The end of a piston's travel is set by a sleeve that also holds the shock absorber. It sits in a 40 mm thick cap: from the outer face an M30 × 1.5 thread with 20 mm of full depth, then, from 26.5 mm on, a smooth 27 mm bore to the inner face. Its nose normally stands 42.5 mm in from the outer face, and is set from 1.8 mm further out to 6.1 mm further in, then locked by a 9 mm nut outside. The absorber has an M25 × 1.5 body with a plain 23 mm front, 19 mm long, and an 8 mm rod reaching 37.5 mm ahead of it, stroke 20. It must come out with the sleeve left locked. Air at 10 bar fills the piston's side; an 8 × 14 × 4 lip seal is to run on the rod. The piston presses with 2.5 kN; in the middle of its face, flush with it, lies a hardened shoe 20 mm across, which the rod strikes. 800 a year.

Threads inside and out on one axis make this a turned part, in free-cutting steel, zinc plated.

The absorber's front sits 18 mm behind the nose, so its rod stands 19.5 mm out. The piston meets the nose with 0.5 mm of the stroke left, and the absorber never bottoms. A relief in the nose, 21 mm across, makes it press outside the middle of the piston, where the rod strikes.

The rod seal goes into the nose from the front and rests on the sleeve's own web; a washer and a circlip keep it. It therefore stays put when the absorber is unscrewed behind it. An O-ring groove on the 26.9 mm nose seals against the cap.

At 59.5 mm long, 17 mm stand outside the cap, and 10.9 when the sleeve is set furthest in, enough for the 9 mm nut. Between the two threads about 132 mm² remain: 2,513 / 132 = 19 MPa.

CAD program (FreeCAD, mm):

```python
"""Stop sleeve. The nose, which the piston meets, lies on z = 0, and Z runs outward through the cap."""

import FreeCAD as App
import Part
from FreeCAD import Vector

SEAM = 0.3  # chamfer at the mouth of the washer's bore
LEAD = 0.5  # chamfer round the nose
CORD_GROOVE = 2.7
SHOE_D = 20
FINE = 1.5  # pitch of sleeve and absorber
SLEEVE_D, SLEEVE_L = 30, 59.5
NOSE_D = 26.9
NOSE_L = 28.5
NOSE_GROOVE_D = 23.8
NOSE_GROOVE_Z = 9.5
NOSE_RELIEF_D, NOSE_RELIEF_DEPTH = SHOE_D + 1, 0.5  # the nose stops the piston head itself, outside its shoe
ROD_CLEAR = 8.5
ABSORBER_Z = 18
WIPER, WIPER_LEAD = (8, 14, 4), (0.5, 0.9)  # its pocket's lead-in: a side, deep
WIPER_WASHER, WIPER_MOUTH = (8.4, 16, 1.6), 16.1  # ISO 7089 M8
WIPER_WASHER_ROOM = 0.2  # the circlip seats over the thickest washer of that standard
WIPER_CLIP, WIPER_CLIP_Z = dict(groove=16.8, slot=1.1, thick=1, lug=3.8, back=2, hole=1.7, gap=4.2), 2.5  # DIN 472, 16 x 1
SLEEVE_CORE, SLEEVE_THREAD = 23.5, 26
ABSORBER_D = 25
SEAL_ROOM = 1
WIPER_WASHER_Z = WIPER_CLIP_Z + WIPER_CLIP["slot"] + WIPER_WASHER_ROOM
WIPER_POCKET_Z = WIPER_WASHER_Z + WIPER_WASHER[2]
WIPER_FLOOR_Z = WIPER_POCKET_Z + WIPER[2] + SEAL_ROOM


def hole(shape, z, way, d, depth, lead=0, lead_depth=None):
    """A hole into the level face at z, which looks along way, with a chamfer at its mouth."""
    mouth, inward = Vector(0, 0, z), Vector(0, 0, -way)
    shape = shape.cut(Part.makeCylinder(d / 2, depth, mouth, inward))
    if lead:
        shape = shape.cut(Part.makeCone(d / 2 + lead, d / 2, lead_depth or lead, mouth, inward))
    return shape


def turned(*corners):
    """Revolves a half section, given by its corners (diameter, z), about Z."""
    points = [Vector(d / 2, 0, z) for d, z in corners]
    half = Part.Face(Part.makePolygon(points + points[:1]))
    return half.revolve(Vector(0, 0, 0), Vector(0, 0, 1), 360)


def groove(shape, root, outside, z, width):
    return shape.cut(turned((root, z), (outside + 1, z), (outside + 1, z + width), (root, z + width)))


part = turned((0, 0), (NOSE_D - 2 * LEAD, 0), (NOSE_D, LEAD), (NOSE_D, NOSE_L), (SLEEVE_D, NOSE_L + FINE),
              (SLEEVE_D, SLEEVE_L - 1), (SLEEVE_D - 2, SLEEVE_L), (0, SLEEVE_L))
part = groove(part, NOSE_GROOVE_D, NOSE_D, NOSE_GROOVE_Z, CORD_GROOVE)
part = hole(part, 0, -1, NOSE_RELIEF_D, NOSE_RELIEF_DEPTH)
part = hole(part, 0, -1, ROD_CLEAR, SLEEVE_L)
part = hole(part, NOSE_RELIEF_DEPTH, -1, WIPER_MOUTH, WIPER_POCKET_Z - NOSE_RELIEF_DEPTH, SEAM)
part = hole(part, WIPER_CLIP_Z, -1, WIPER_CLIP["groove"], WIPER_CLIP["slot"])
part = hole(part, WIPER_POCKET_Z, -1, WIPER[1], WIPER_FLOOR_Z - WIPER_POCKET_Z, *WIPER_LEAD)
part = hole(part, SLEEVE_L, 1, ABSORBER_D, SLEEVE_THREAD)
part = hole(part, SLEEVE_L, 1, SLEEVE_CORE, SLEEVE_L - ABSORBER_Z)

result = part.removeSplitter()
Part.show(result)
```
